Bottom half of a folding pocket quadcopter's body. Datum: x, y midway between the arm pivots, z from the ground, nose toward -y. Sizes in mm.
- Pivots (±20, -28), (±19, 28). Arm hubs: 9.4 across, 5.0 bore, underside z 9.8. Arms, 4.6 wide, fold 110° toward midlength from 27° past sideways.
- Below each hub, sprung noses at ±118° from the arm, on leaves rooted under it, reach radius 4.9, down to z 8.1. They need light drag, and a click near each stop.
- Upper half: outline 31 x 76, seam z 14.8, dipping to 10.1 under the lens; 3.2 pivot bosses, tips z 11.7, take 1.4 x 4 screws from below.
- Leads, 0.5 thick, two or three from each arm, enter the body above the seam, through passages in the upper half 5.0 wide, centred at y ±26.9. They must stay put while the upper half goes on.
- Cell 20 x 31.5 x 6, centre y 5.5, on a 0.4 pad, may swell a tenth.
- Boards: flight, underside z 14.6, screws (11.9, -5.2), (-11.9, 5.2), switch pins at x 12.1, y 0.5 to 5.5, down to z 13.4, main transistor warm at the tail; Wi-Fi, underside z 10.8, screws (±9.8, -14.4), runs warm.
- Camera 8 x 8 x 3, centre y -33.4, z 15.9.
- Tail lights x ±5.5.
- 100,000 yearly.

One moulding has to place the arms, the cell, both boards and the camera, so I mould it in ABS with a 1.0 mm floor. The arm slots and light windows run up to the seam, and the vents and screw wells face down. The mould then opens straight, without slides.

Each pivot post is 4.9 mm at its foot and tapers 0.6° a side. A 0.7 mm recess in its top centres the upper half's boss, so the pivot is held at both ends.

The barrel's bore is about 4.81 mm in radius where the noses run, so they press by 0.09 mm. Teeth reach in to 4.61 mm and press the noses in by 0.29 mm in all. Their ramps rise at about 12° for a nose pushed onto them and 50° for one drawn, so that neither wedges.

Two walls 20.8 mm apart keep the pouch off the bosses. The camera slides down into two channels with crush ribs. Seven slots, 1.2 mm wide, let air in under the warm board.

The part in CadQuery (millimetres):

```python
"""Lower shell."""

import math
import cadquery as cq

WALL, SIDE_WALL, FRAME_WALL, RIB_T = 1.0, 1.1, 1.15, 1.25
DRAFT = 1
CORE_DRAFT = 0.6
EASE = 0.2  # lead-ins, and the inside corners of bores
SHUT_OFF = 3  # where one half of a mould shuts on the other
NOSE_Y, TAIL_Y, HALF_WIDTH = -41.5, 35.2, 15.8
NOSE_CORNER, NOSE_CORNER_R = (13.6, -37.6), 6.5
TAIL_CORNER, TAIL_CORNER_R = (14.3, 31.8), 10.5
OVERHANG = 0.3  # inset of the body's side from the outline in plan()
BELLY_Z, SEAM_Z = 6, 14.8
FLOOR_Z = BELLY_Z + WALL
BELLY = [(16.5, -0.3, -2.8, -1.6, 0), (12.5, 0.04, -1.4, 0.1, 0.1), (9.3, 0.25, 0.1, 2.4, 0.45), (BELLY_Z, 0.6, 4.8, 6.2, -0.6)]
BELLY_R = 1.8
CHIN_Z, CHIN_HALF, CHIN_KNEE, CHIN_END, CHIN_R = 10.1, 2.5, (8.3, 14.1), 12, 5  # the seam dips in a V under the lens
VENT_WIDTH, VENT_PITCH = 1.2, 2.8
VENT_ROWS = [(-23, 12, 7), (26.5, 7, 3)]  # y, length and count: air comes in under the Wi-Fi board and under the main transistor
LIGHT_X, LIGHT_WINDOW = 5.5, (4, 1.6)  # two windows in the tail
CORNERS = {"front left": (-1, -1, 20), "front right": (1, -1, 20), "rear left": (-1, 1, 19), "rear right": (1, 1, 19)}
PIVOT_Y = 28
OPEN, FOLDED = 27, -83  # arm angles from straight sideways
BARREL_R, BARREL_BORE_R, BARREL_Z0, BARREL_Z1, BARREL_EDGE_R = 5.85, 4.87, 7, 20, 0.4
NECK_FLARE_R, NECK_FLARE_ANGLE, NECK_LENGTH = 2.5, 116, 9
NECK_END = {-1: 4.3, 1: 2.6}  # how far the neck reaches toward nose or tail
BARREL_FLOOR_Z, DECK_Z = BARREL_Z0 + WALL, BARREL_Z1 - WALL
POST_R = 2.45
POST_TOP_Z = 12.4
SPIGOT = 0.7
WELL_R = 1.5
BOSS_TIP_Z, SLEEVE_TOP_Z = POST_TOP_Z - SPIGOT, DECK_Z - 0.2
FORK_R, FORK_ANGLE, FORK_SPREAD, PEG_D = 5.55, -168, 16.5, 1.3  # two pegs hold the leads in the passage while the upper half goes on
END_PLAY = 0.1
ARM_WIDTH = 4.6
ARM_Z0 = 9.8
ARM_SEAM_Z = 12.4
SLIP = 0.06
CRUSH = 0.2
LEAF_NOSE = 118
TOOTH_RAMP = [(4.61, 0.6), (4.7, 6.4), (4.9, 16)]  # radius, and degrees from the crest: 12 degrees steep, for a nose that is pushed onto it
TOOTH_FLANK = [(4.61, 0.6), (4.9, 3.6)]  # 50 degrees steep, for a nose that is drawn onto it
RAMP_CLICK, FLANK_CLICK = 14, 5  # from a stop to the crest, for each of the two
LENS_Z, BEZEL_Y = 15.9, -41.3
BEZEL_DEPTH = 3.1
BEZEL_WEB = 1.1
CAMERA_BARREL, CAMERA_BODY, CAMERA_GAP = (6.5, 2), (8, 8, 3), 0.2
CRADLE_LIP = 0.6
CRADLE_Z = 17
CAMERA_Y = BEZEL_Y + BEZEL_DEPTH + BEZEL_WEB + CAMERA_GAP  # front face of the lens barrel
CAMERA_BODY_Y = CAMERA_Y + CAMERA_BARREL[1] + CAMERA_BODY[2] / 2
CAMERA_Z0 = LENS_Z - CAMERA_BODY[1] / 2
SCREW_L = 4
PILOT_D, CLEAR_D, BOSS_D = 1.1, 1.7, 3.2
CELL = (20, 31.5, 6)
CELL_Y = 5.5
CELL_PAD = (16, 22, 0.4)
BAY_WIDTH, BAY_HEIGHT, BAY_WALL_LENGTH = 20.8, 7.2, 15  # takes the largest cell, swollen by a tenth; two walls keep bosses and switch pins off the pouch
BOARD_T = 0.8
FLIGHT_Z = FLOOR_Z + CELL_PAD[2] + BAY_HEIGHT
FLIGHT_SCREWS = [(11.9, -5.2), (-11.9, 5.2)]
LEDGE_Y, TAB_Y, TAB_X = 15, 20.2, 13.7
WIFI_Z = 10.8
WIFI_SCREWS = [(9.8, -14.4), (-9.8, -14.4)]
WIFI_LEDGE = (8.2, -31.8)


def polar(radius, angle):
    return radius * math.cos(math.radians(angle)), radius * math.sin(math.radians(angle))


def lean(height, angle=DRAFT):
    return height * math.tan(math.radians(angle))


def pivot(corner):
    side, end, x = CORNERS[corner]
    return side * x, end * PIVOT_Y


def heading(corner, angle):
    """An arm's angle as a direction in the product."""
    side, end, _ = CORNERS[corner]
    x, y = polar(1, angle)
    return math.degrees(math.atan2(end * y, side * x))


def about_pivot(corner, radius, angle):
    """A place in plan, from a pivot; the angle counts like an arm's."""
    (x, y), (dx, dy) = pivot(corner), polar(radius, heading(corner, angle))
    return x + dx, y + dy


def turned(profile, x=0, y=0):
    """A body of revolution about an upright axis, from (radius, height) corners; a third number chamfers the corner."""
    points = []
    for k, corner in enumerate(profile):
        here = cq.Vector(*corner[:2])
        if any(corner[2:]):
            for other in (profile[k - 1], profile[(k + 1) % len(profile)]):
                points.append(here + (cq.Vector(*other[:2]) - here).normalized() * corner[2])
        else:
            points.append(here)
    return cq.Workplane("XZ").polyline(points).close().revolve(360, (0, 0, 0), (0, 1, 0)).translate((x, y, 0))


def post(radius, z0, z1, x=0, y=0, angle=CORE_DRAFT, tip=0):
    """A round post or pin that narrows from z0 to z1."""
    return turned([(0, z0), (radius, z0), (radius - lean(abs(z1 - z0), angle), z1, tip), (0, z1)], x, y)


def hole(diameter, depth, x, y, z):
    """A straight round hole, from z down."""
    return cq.Workplane(origin=(x, y, z)).circle(diameter / 2).extrude(-depth)


def rib(x, y, length, width, z0, z1, angle=CORE_DRAFT):
    """A rib or pocket that narrows from z0 to z1."""
    return cq.Workplane(origin=(x, y, z0)).rect(length, width).extrude(z1 - z0, taper=angle)


def crush_ribs(wall, tip, z0, z1, count):
    """V ribs that stand from a round wall to the radius tip. They have a lead-in at z0 and end at z1."""
    rise, lead = tip - wall, math.copysign(0.4, z1 - z0)
    sections = [
        cq.Wire.makePolygon(
            [cq.Vector(apex, 0, z), cq.Vector(apex - 2.5 * rise, 2 * rise, z), cq.Vector(apex - 2.5 * rise, -2 * rise, z)],
            close=True,
        )
        for z, apex in ((z0, wall - rise / 2), (z0 + lead, tip), (z1, tip))
    ]
    ridge = cq.Workplane(obj=cq.Solid.makeLoft(sections, True))
    return [ridge.rotate((0, 0, 0), (0, 0, 1), 360 * k / count) for k in range(count)]


def plan(z, inset, chin=0, cheek=0):
    """The body's outline from above, at the height z: four arcs and four corner radii."""
    (nx, ny), (tx, ty) = NOSE_CORNER, TAIL_CORNER
    outline = (
        cq.Workplane()
        .moveTo(-nx, ny + cheek)
        .threePointArc((0, NOSE_Y + chin), (nx, ny + cheek))
        .threePointArc((HALF_WIDTH, 0), (tx, ty))
        .threePointArc((0, TAIL_Y), (-tx, ty))
        .threePointArc((-HALF_WIDTH, 0), (-nx, ny + cheek))
        .close()
    )
    face = cq.Face.makeFromWires(outline.val())
    for place, radius in (("<Y", NOSE_CORNER_R), (">Y", TAIL_CORNER_R)):
        face = face.fillet2D(radius, cq.Workplane(obj=face).vertices(place).vals())
    arcs = []
    for arc in face.outerWire().Edges():
        center = arc.arcCenter()
        points = [arc.positionAt(t) for t in (0, 0.5, 1)]
        arcs.append(cq.Edge.makeThreePointArc(*[p + (center - p).normalized() * inset for p in points]))
    return cq.Wire.assembleEdges(arcs).moved(cq.Location(cq.Vector(0, 0, z)))


def lug_outline(corner, z, inset=0):
    """A pivot barrel and its neck from above, at the height z."""
    side, end, x = CORNERS[corner]
    at = lambda u, v: (side * (x + u), end * (PIVOT_Y + v))
    barrel, flare = BARREL_R - inset, NECK_FLARE_R + inset
    touch, (cx, cy) = polar(barrel, -NECK_FLARE_ANGLE), polar(BARREL_R + NECK_FLARE_R, -NECK_FLARE_ANGLE)
    reach = NECK_END[end] - inset
    neck = at(-math.sqrt(barrel**2 - reach**2), reach)
    root, foot = -NECK_LENGTH + inset, cy - 1.5 + inset
    corners = [at(cx - flare, foot), at(root, foot), at(root, reach)]
    outline = (
        cq.Workplane(origin=(0, 0, z))
        .moveTo(*neck)
        .threePointArc(at(barrel, 0), at(*touch))
        .threePointArc(at(cx, cy + flare), at(cx - flare, cy))
        .lineTo(*corners[0])
        .lineTo(*corners[1])
        .lineTo(*corners[2])
        .close()
    )
    face = cq.Face.makeFromWires(outline.val())
    for radius, points in ((1 - inset, corners), (1 + inset, [neck])):
        vertices = [cq.Workplane(obj=face).vertices(cq.selectors.NearestToPointSelector((*p, z))).val() for p in points]
        face = face.fillet2D(radius, vertices)
    return face.outerWire()


def lug(corner, z):
    """A pivot barrel and its neck, from the seam down to z."""
    body = cq.Solid.makeLoft([lug_outline(corner, SEAM_Z), lug_outline(corner, z, lean(SEAM_Z - z))], True)
    return cq.Workplane(obj=body).faces("<Z").edges().fillet(BARREL_EDGE_R)


def arm_slot(corner, z):
    """The arm's way through a barrel, from the seam up or down to z; its two ends are the stops, and lie flat on the arm's flanks."""
    sweep = (OPEN - FOLDED) / 2
    apex = (ARM_WIDTH / 2 + lean(SEAM_Z - ARM_SEAM_Z, CORE_DRAFT)) / math.sin(math.radians(sweep))
    x, y = polar(9.5, sweep)
    slot = (
        cq.Workplane(origin=(*pivot(corner), SEAM_Z))
        .transformed(rotate=(0, 0, heading(corner, (OPEN + FOLDED) / 2)))
        .polyline([(-apex, 0), (x - apex, -y), (BARREL_R + 2, 0), (x - apex, y)])
        .close()
        .extrude(z - SEAM_Z, taper=CORE_DRAFT)
    )
    return slot.intersect(post(BARREL_R + 0.25, SEAM_Z, z, *pivot(corner), SHUT_OFF))


def chin(gap=0):
    """The V of the seam under the lens, and all above it up to the seam's level."""
    half = [(CHIN_HALF, CHIN_Z - gap), (CHIN_KNEE[0], CHIN_KNEE[1] - gap), (CHIN_END + 5 * gap, SEAM_Z)]
    return (
        cq.Workplane("XZ", origin=(0, -35, 0))
        .polyline([*half, *[(-x, z) for x, z in half[::-1]]])
        .close()
        .extrude(30)
        .edges("|Y and (not >Z)")
        .fillet(CHIN_R)
    )


def above_seam(gap=0):
    return cq.Workplane(origin=(0, 0, SEAM_Z)).box(100, 130, 40, centered=(True, True, False)).union(chin(gap))


def belly(wall):
    """The lower body's skin, or with a wall the room in it: an upright band, and a bowl that meets it in a crease which dips under the lens."""
    side = wall * SIDE_WALL / WALL
    bowl = cq.Solid.makeLoft([
        plan(max(z, BELLY_Z + wall), OVERHANG + inset + side, retreat + inside * wall, cheek + inside * wall)
        for z, inset, retreat, cheek, inside in BELLY
    ])
    top, inset = SEAM_Z + wall, OVERHANG + side - lean(wall)
    band = cq.Solid.makeLoft([plan(top, inset), plan(0, inset + lean(top))], True)
    return cq.Workplane(obj=bowl).faces("<Z").edges().fillet(BELLY_R - wall).intersect(band)


def lower_rooms():
    """What is open to the top in the lower shell."""
    room = belly(WALL)
    for c in CORNERS:
        room = room.cut(post(BARREL_R, SEAM_Z + 2, BELLY_Z, *pivot(c)))
    bores = [post(BARREL_BORE_R, SEAM_Z, BARREL_FLOOR_Z, *pivot(c), tip=EASE / 2) for c in CORNERS]
    slots = [arm_slot(c, ARM_Z0 - END_PLAY) for c in CORNERS]
    return [room, *bores, *slots]


def detent_teeth(corner):
    """Two teeth near each stop. Each turns its ramp to the leaf's root, so that no nose can wedge on it."""
    teeth = []
    for stop, way in ((OPEN, -1), (FOLDED, 1)):
        for nose in (1, -1):
            crest = stop + nose * LEAF_NOSE + way * (RAMP_CLICK if way == nose else FLANK_CLICK)
            ramp = [about_pivot(corner, radius, crest - nose * angle) for radius, angle in TOOTH_RAMP]
            flank = [about_pivot(corner, radius, crest + nose * angle) for radius, angle in TOOTH_FLANK]
            teeth.append(
                cq.Workplane(origin=(0, 0, BARREL_Z0 + WALL / 2))
                .moveTo(*ramp[0])
                .threePointArc(ramp[1], ramp[2])
                .lineTo(*about_pivot(corner, BARREL_R - WALL / 2, crest - nose * TOOTH_RAMP[1][1]))
                .lineTo(*flank[1])
                .lineTo(*flank[0])
                .close()
                .extrude(ARM_Z0 - END_PLAY - BARREL_Z0 - WALL / 2)
            )
    return teeth


def pivot_post(corner):
    """Its top is recessed for the tip of the upper half's boss."""
    top, recess = POST_R - lean(POST_TOP_Z - BARREL_FLOOR_Z, CORE_DRAFT), (BOSS_D + SLIP) / 2
    return turned([(0, BARREL_FLOOR_Z), (POST_R, BARREL_FLOOR_Z), (top, POST_TOP_Z, EASE), (recess + 0.3, POST_TOP_Z), (recess, POST_TOP_Z - 0.3), (recess, BOSS_TIP_Z), (0, BOSS_TIP_Z)], *pivot(corner))


def camera_cradle():
    """Two upright channels with a ledge and a crush rib in each."""
    width, _, depth = CAMERA_BODY
    right, left = [
        cq.Workplane(origin=(side * (width + RIB_T - CRADLE_LIP) / 2, CAMERA_BODY_Y, BELLY_Z))
        .sketch()
        .rect(RIB_T + CRADLE_LIP, depth + 2 * FRAME_WALL)
        .vertices()
        .fillet(0.6)
        .finalize()
        .extrude(CRADLE_Z - BELLY_Z, taper=CORE_DRAFT)
        for side in (1, -1)
    ]
    play = SLIP + 2 * lean(CRADLE_Z - CAMERA_Z0, CORE_DRAFT)
    mouth = cq.selectors.BoxSelector(
        (-width / 2 - 0.2, CAMERA_BODY_Y - depth / 2 - 0.2, CRADLE_Z - 0.1),
        (width / 2 + 0.2, CAMERA_BODY_Y + depth / 2 + 0.2, CRADLE_Z + 0.1),
    )
    cradle = (
        right.union(left)
        .cut(rib(0, CAMERA_BODY_Y, width + play, depth + play, CRADLE_Z, CAMERA_Z0))
        .edges(mouth)
        .chamfer(0.3)
    )
    for ridge in crush_ribs(width / 2 + SLIP, (width - CRUSH) / 2, CRADLE_Z - WALL, CAMERA_Z0, 2):
        cradle = cradle.union(ridge.translate((0, CAMERA_BODY_Y, 0)))
    return cradle


def light_windows():
    width, height = LIGHT_WINDOW
    return [rib(side * LIGHT_X, TAIL_Y - 1.5, width, 4, SEAM_Z, SEAM_Z - height, SHUT_OFF) for side in (1, -1)]


shell = belly(0)
for corner in CORNERS:
    shell = shell.union(lug(corner, BARREL_Z0))
for room in (*lower_rooms(), *light_windows(), chin(0.05)):
    shell = shell.cut(room)
for corner in CORNERS:
    for part in (pivot_post(corner), *detent_teeth(corner)):
        shell = shell.union(part)
    shell = shell.cut(post(WELL_R, BARREL_Z0, BOSS_TIP_Z - WALL, *pivot(corner)))
    shell = shell.cut(hole(CLEAR_D, WALL, *pivot(corner), BOSS_TIP_Z))
    for way in (1, -1):
        shell = shell.union(post(PEG_D / 2, SEAM_Z, SLEEVE_TOP_Z, *about_pivot(corner, FORK_R, FORK_ANGLE + way * FORK_SPREAD), tip=EASE))
for side in (1, -1):
    shell = shell.union(rib(side * (BAY_WIDTH + RIB_T) / 2, 0, RIB_T, BAY_WALL_LENGTH, FLOOR_Z - 0.3, FLIGHT_Z - 0.4))
for screws, z in ((FLIGHT_SCREWS, FLIGHT_Z), (WIFI_SCREWS, WIFI_Z)):  # board bosses
    for x, y in screws:
        shell = shell.union(post(BOSS_D / 2 - 0.1, FLOOR_Z - 0.3, z, x, y))
        shell = shell.cut(hole(PILOT_D, SCREW_L - BOARD_T + 0.55, x, y, z))
webs = [rib(math.copysign(13.9, x), y, 2.2, RIB_T, BELLY_Z, FLIGHT_Z - 0.5) for x, y in FLIGHT_SCREWS]
for side in (1, -1):  # ledges under the boards, and tabs that locate the upper half
    webs += [rib(side * 12.8, LEDGE_Y, 4.6, RIB_T, BELLY_Z, FLIGHT_Z), rib(side * 13.8, -LEDGE_Y - 3, 2.6, RIB_T, BELLY_Z, FLIGHT_Z),
             rib(side * WIFI_LEDGE[0], WIFI_LEDGE[1], RIB_T, 2.5, BELLY_Z, WIFI_Z)]
    for end in (1, -1):
        webs.append(rib(side * (TAB_X + 0.2), end * TAB_Y, 3, RIB_T + 0.1, BELLY_Z, SEAM_Z - 0.2))
        shell = shell.union(rib(side * (TAB_X - 0.6), end * TAB_Y, 1.2, FRAME_WALL, SEAM_Z - 0.2, SEAM_Z + 1.2, 2))
skin = belly(WALL / 2)
for web in webs:
    shell = shell.union(web.intersect(skin))
cradle = camera_cradle()
shell = shell.union(cradle.intersect(skin))
shell = shell.union(cradle.intersect(above_seam()))
shell = shell.union(rib(0, CELL_Y - CELL[1] / 2 - 1, 12, FRAME_WALL, FLOOR_Z - 0.3, FLOOR_Z + 2.5))  # stop for the cell
for y, length, count in VENT_ROWS:
    shell = shell.cut(
        cq.Workplane(origin=(0, y, BELLY_Z)).rarray(VENT_PITCH, 1, count, 1).slot2D(length, VENT_WIDTH, 90).extrude(WALL)
    )

result = shell
```
